- Holds a hidden aerator in the end of a bath spout.
- Datum: the spout's end face; depths go inwards.
- Spout: brass tube, 22 mm bore, straight for 22 mm. The whole spout is plated once the bush is in.
- Aerator: M20 × 1 for 7 mm, then an 18.5 mm insert to a depth of 10.3 mm. It must lie flush with the spout's end.
- Washer behind it: 15 × 18.5 × 2 mm, to be squeezed by 0.3 mm.
- The user unscrews the aerator with a key to clean it.
- Water up to 60 °C, little pressure.
- 10,000 a year.

The tube's 1.5 mm wall could take a thread, but its 22 mm bore is already wider than M20. A bush has to fill the difference and give the washer a seat.

The depths follow from the aerator. Its insert ends at 10.3 mm and the washer should be 1.7 mm thick when squeezed, so the seat lies at 12 mm. The thread runs 9 mm deep, 2 mm more than the aerator needs, so the washer stops it and not the thread. Behind the seat a 15 mm bore matches the washer's hole.

Outside, 21.8 mm leaves 0.1 mm a side for the braze. That keeps only 0.9 mm over the thread, but the tube backs it up. At 15 mm long, the bush stays within the straight end.

CW617N bar machines cleanly. The bush is turned, drilled and tapped in one chucking, so the seat is square to the thread.

The part in FreeCAD (millimetres):

```python
"""Tip bush."""

import FreeCAD as App
import Part
from FreeCAD import Vector

SPOUT_D = 25
SPOUT_WALL = 1.5
FINE = 1
BRAZE_GAP = 0.2
LAP_D = SPOUT_D - 2 * SPOUT_WALL - BRAZE_GAP
BUSH_L, BUSH_BORE, BUSH_SEAT, BUSH_TAP = 15, 15, 12, 9
AERATOR_D = 20

bush = (
    Part.makeCylinder(LAP_D / 2, BUSH_L)
    .cut(Part.makeCylinder(BUSH_BORE / 2, BUSH_L))
    .cut(Part.makeCylinder(AERATOR_D / 2, BUSH_TAP))
    .cut(Part.makeCylinder((AERATOR_D - FINE) / 2, BUSH_SEAT))
    .removeSplitter()
)

result = bush
Part.show(result)
```
